- Keeps water that creeps along a pump's shaft from reaching the motor. The shaft seal ahead of it drips a little; the part throws the drips off into a drained chamber.
- Datum: a step on the level shaft, from 25 mm on the pump side to 27.3 mm. The part sits on the plain 25 mm diameter, against the step, and turns with it.
- Drips come out of a 30 mm hole in a fixed wall, 6 mm from the step on the pump side.
- A fixed hub face 4 mm from the step on the motor side holds a greased 47 mm lip seal, to be shielded.
- Around the shaft the chamber is clear to 140 mm diameter.
- Fitted from the pump end before the wall, over 20 mm diameter, then a cone from 23.6 to 25 mm.
- 2,900 rpm; clean water and traces of grease.
- 4,000 a year.

The shaft offers a plain seat and a step, with no groove or key, so the part has to grip by itself. A flat rubber ring does that. Its 23.5 mm bore slides freely over the 20 mm diameter, then stretches by 1.5 mm, or 6 %, on the 25 mm seat. Spinning loosens it little: at π x 0.048 x 2900/60 = 7.3 m/s the hoop stress is at most 1200 x 7.3² = 0.064 MPa, or 1.6 % stretch at 4 MPa modulus.

The outside is 48 mm. That overlaps the 30 mm hole by 9 mm all round and just covers the 47 mm lip seal, so drips meet the disc first and leave at its rim.

Being 3 mm thick, it clears the wall by 3 mm and the hub by 4 mm.

NBR stands both water and grease. A flat ring can be cut from 3 mm sheet with a rule die, and needs no mould.

CAD program (CadQuery, mm):

```python
"""Slinger."""

import cadquery as cq

SLINGER_BORE = 23.5
SLINGER_D = 48
SLINGER_T = 3

result = (
    cq.Workplane("XY")
    .circle(SLINGER_D / 2)
    .circle(SLINGER_BORE / 2)
    .extrude(SLINGER_T)
)
```
